The front end of a servo motor carries the rotor's fixed bearing, keeps gearbox oil out and centres the motor on its gearbox. Zero is the mounting face; rearward is positive.

- Gearbox: bore 60 H7, 7 mm deep, sealed by an O-ring 56 × 2; four M6 screws at ±36 mm, put in from behind.
- Motor body at 17 mm: 96 mm square, bore 84 H7, at least 6 mm deep, O-ring 81 × 1.5; four M5 tie bolts at (−20.5, 43) and every 90°, heads 8.5 mm wide and 5 mm high at the front.
- Bearing 6204, 47 × 14, front face at 3 mm, fixed both ways; 0.3 mm shim pack, graded in steps of 0.05 mm, and 47 × 1.75 circlip behind it.
- Shaft seal 20 × 35 × 7, front face at −7 mm.
- Loads at peak: 1.6 kN radial on the bearing, 344 N thrust either way.
- Oil in front, IP65 outside.
- 4,000 a year.

Four round seats must share one axis: pilot, seal, bearing and body spigot. I die-cast the shield in aluminium A380 and turn these seats; the flange's outline stays as cast.

The pilot and spigot are 0.03 mm under their bores. Their O-ring grooves are 1.55 and 1.15 mm deep, which squeezes both rings by about 22%.

The bearing enters from behind and stops on a 41 mm shoulder. The circlip's groove, 49.5 mm in diameter, holds it the other way, and the shim pack, chosen for each motor, takes up the slack to within 0.05 mm. Reversing thrust can then shift the rotor only by that and the bearing's own axial play. The seal enters from the front against its own shoulder and can be changed without touching the bearing.

The flange is 14 mm thick at the M6 screws. The tie-bolt heads sink 6 mm into 9.5 mm pockets and stay below the mounting face. Pockets cored from the front and a ring cored behind, round the bearing's boss, keep the walls even for casting.

The model, in CadQuery:

```python
"""Drive shield."""

from math import radians, tan
import cadquery as cq

DRAFT, STOCK = 1, 0.6  # castings' draft and machining stock
PLAY = 0.03
LEAD_IN = (0.6, 1)
BEARINGS = {"6007": (35, 43.6, 62, 14), "6204": (20, 28.6, 47, 14), "6202": (15, 21.4, 35, 11)}
PILOT_D, PILOT = 60, 7
SHIELD, SHIELD_FLANGE, BULGE, CORNER, BOLT = 17, 14, 51, 44.5, 36
HALF = 48
SHOULDER = 29.5
HOLLOW_R = 9
BOLTS = [(x, y) for x in (-BOLT, BOLT) for y in (-BOLT, BOLT)]
TIES = [(-20.5, 43), (43, 20.5), (20.5, -43), (-43, -20.5)]
JOINT_D = 84
JOINT = 6
JOINT_WALL = 3.2
TIE_SEAT = 6
FRONT_BEARING = 3
CLEAR = {3: 3.4, 4: 4.5, 5: 5.5, 6: 6.6, 8: 9}
TIE_SINK = 9.5
SHIELD_GROOVE = (49.5, 1.85, 1.75)
JOINT_GROOVE, PILOT_GROOVE = (1.15, 1.5, 3.5), (1.55, -4.8, -2.2)  # O-rings: depth, from, to
SHIELD_SHIM = 0.3


def turned(profile):
    """A round body about Z from its (radius, z) outline."""
    return cq.Workplane("XZ").polyline(profile).close().revolve(360, (0, 0, 0), (0, 1, 0))


def tube(bore, outside, z0, z1):
    return turned([(bore / 2, z0), (outside / 2, z0), (outside / 2, z1), (bore / 2, z1)])


def mouth(d, z, way):
    """The chamfered mouth of a bore that runs from z that way, as (radius, z) points."""
    return [(d / 2 + LEAD_IN[0], z), (d / 2, z + way * LEAD_IN[1])]


def outline(*corners):
    """A closed wire from corners (x, y) or (x, y, radius)."""
    wire = cq.Workplane().polyline([c[:2] for c in corners]).close().val()
    for x, y, r in (c for c in corners if len(c) == 3):
        corner = cq.selectors.NearestToPointSelector((x, y, 0)).filter(wire.Vertices())
        wire = wire.fillet2D(r, corner)
    return wire


def around(quarter):
    """Corners of one quadrant, mirrored into all four."""
    return [(x * i, y * j, r) for i, j in ((1, 1), (-1, 1), (-1, -1), (1, -1)) for x, y, r in quarter[::i * j]]


def drafted(z, wire, depth, angle=DRAFT):
    """The outline extruded upward from z, narrowing by its draft."""
    return cq.Workplane().add(wire).toPending().extrude(depth, taper=angle).translate((0, 0, z))


def pin(d, depth):
    """A die's tapered pin, from just below z = 0 upward."""
    return turned([(0, -1), (d / 2, -1), (d / 2 - (depth + 1) * tan(radians(DRAFT)), depth), (0, depth)])


def motor_flange():
    """A square with bulging sides."""
    c, b = CORNER, BULGE
    wire = (
        cq.Workplane()
        .moveTo(c, -c)
        .threePointArc((b, 0), (c, c))
        .threePointArc((0, b), (-c, c))
        .threePointArc((-b, 0), (-c, -c))
        .threePointArc((0, -b), (c, -c))
        .close()
        .val()
    )
    return wire.fillet2D(6, wire.Vertices())


def motor_section(grow=0):
    """Corners of the square section with its four hollows."""
    h, s = HALF + grow, SHOULDER + grow
    return around([(h, s, 2), (s, s, HOLLOW_R), (s, h, 2)])


def joint_ring(z):
    """What the lathe takes off a shield's face at z: it leaves a spigot with an O-ring groove."""
    r, (deep, low, high) = (JOINT_D - PLAY) / 2, JOINT_GROOVE
    return turned([(x, z + h) for x, h in [(r, 0), (70, 0), (70, JOINT + 2), (30, JOINT + 2), (30, JOINT), (r - 0.3, JOINT), (r, JOINT - 0.6),
                                           (r, high), (r - deep, high), (r - deep, low), (r, low)]])


def raw_ring(z):
    return turned([(0, z), (JOINT_D / 2 + STOCK, z), (JOINT_D / 2 + 0.4, z + JOINT + STOCK), (0, z + JOINT + STOCK)])


JOINT_BORE = JOINT_D - 2 * JOINT_WALL
FRONT_CLIP = FRONT_BEARING + BEARINGS["6204"][3]
FRONT_FLANK = FRONT_CLIP + SHIELD_SHIM + SHIELD_GROOVE[2]
SEAL_SEAT = [*mouth(35, -PILOT, 1), (17.5, 0), (15.5, 0), (15.5, FRONT_BEARING / 2)]  # the seal is pressed against a shoulder
FRONT_SEAT = [*mouth(47, SHIELD + JOINT, -1), (23.5, FRONT_BEARING), (20.5, FRONT_BEARING), (20.5, FRONT_BEARING / 2)]


def shield_core():
    """What the die cores out of the drive shield's front."""
    core = turned([(PILOT_D / 2 + 1.2, -1), (41.5, -1), (41.2, 10.3), (PILOT_D / 2 + 1.7, 10.3)])
    pocket = drafted(-1, outline((-13.5, 34), (26, 30), (28, 36, 3), (27, 45.5, 3), (-13.5, 46.5, 3)), 10, 3)
    small_pin = pin(5.6, 10).translate((-29.4, 41.3, 0))
    for angle in (0, 90, 180, 270):
        core = core.union(pocket.rotate((0, 0, 0), (0, 0, 1), angle))
        core = core.union(small_pin.rotate((0, 0, 0), (0, 0, 1), angle))
    for x, y in TIES:
        core = core.union(pin(9, TIE_SEAT - STOCK).union(pin(5, SHIELD + 1)).translate((x, y, 0)))
    for x, y in BOLTS:
        core = core.union(pin(6, SHIELD_FLANGE).translate((x, y, 0)))
    return core.union(turned([(0, -PILOT - 1), (17.1, -PILOT - 1), (16.9, -STOCK), (15.1, -STOCK), (15, 2), (0, 2)]))


def cast_drive_shield():
    end = SHIELD + JOINT + STOCK
    return (
        drafted(-STOCK, motor_flange(), SHIELD_FLANGE + STOCK, 1.5)
        .faces(">Z").edges().fillet(1)
        .union(drafted(SHIELD_FLANGE - 1, outline(*motor_section(0.05)), SHIELD - SHIELD_FLANGE + 1 + STOCK))
        .union(raw_ring(SHIELD))
        .union(turned([(0, 0), (PILOT_D / 2 + STOCK, 0), (PILOT_D / 2 + 0.4, -PILOT - STOCK), (0, -PILOT - STOCK)]))
        .cut(turned([(28.5, end), (28.9, 14.5), (30, 13.5), (JOINT_BORE / 2 - 1.4, 13.5), (JOINT_BORE / 2 - 0.4, 14.5), (JOINT_BORE / 2, end)]))
        .cut(turned([(0, 2), (19.9, 2), (20, FRONT_BEARING + STOCK), (22.7, FRONT_BEARING + STOCK), (23.2, end), (0, end)]))
        .cut(turned([(21.5, -PILOT - 1), (24.5, -PILOT - 1), (24.2, -2), (21.8, -2)]))
        .cut(shield_core())
    )


r = (PILOT_D - PLAY) / 2
shield = (
    cast_drive_shield()
    .cut(turned([(r, 0), (70, 0), (70, -PILOT - 2), (10, -PILOT - 2), (10, -PILOT), (r - 0.4, -PILOT), (r, -PILOT + 1)]))
    .cut(tube(2 * (r - PILOT_GROOVE[0]), PILOT_D + 1, *PILOT_GROOVE[1:]))
    .cut(joint_ring(SHIELD))
    .cut(turned([(0, -PILOT), *SEAL_SEAT, *FRONT_SEAT[::-1], (31, SHIELD + JOINT), (31, SHIELD + JOINT + 2), (0, SHIELD + JOINT + 2)]))
    .cut(tube(0, SHIELD_GROOVE[0], FRONT_FLANK - SHIELD_GROOVE[1], FRONT_FLANK))
    .cut(cq.Workplane().pushPoints(BOLTS).circle(CLEAR[6] / 2).extrude(SHIELD))
    .cut(cq.Workplane().pushPoints(TIES).circle(CLEAR[5] / 2).extrude(SHIELD))
    .cut(cq.Workplane().pushPoints(TIES).circle(TIE_SINK / 2).extrude(TIE_SEAT))
)

result = shield
```
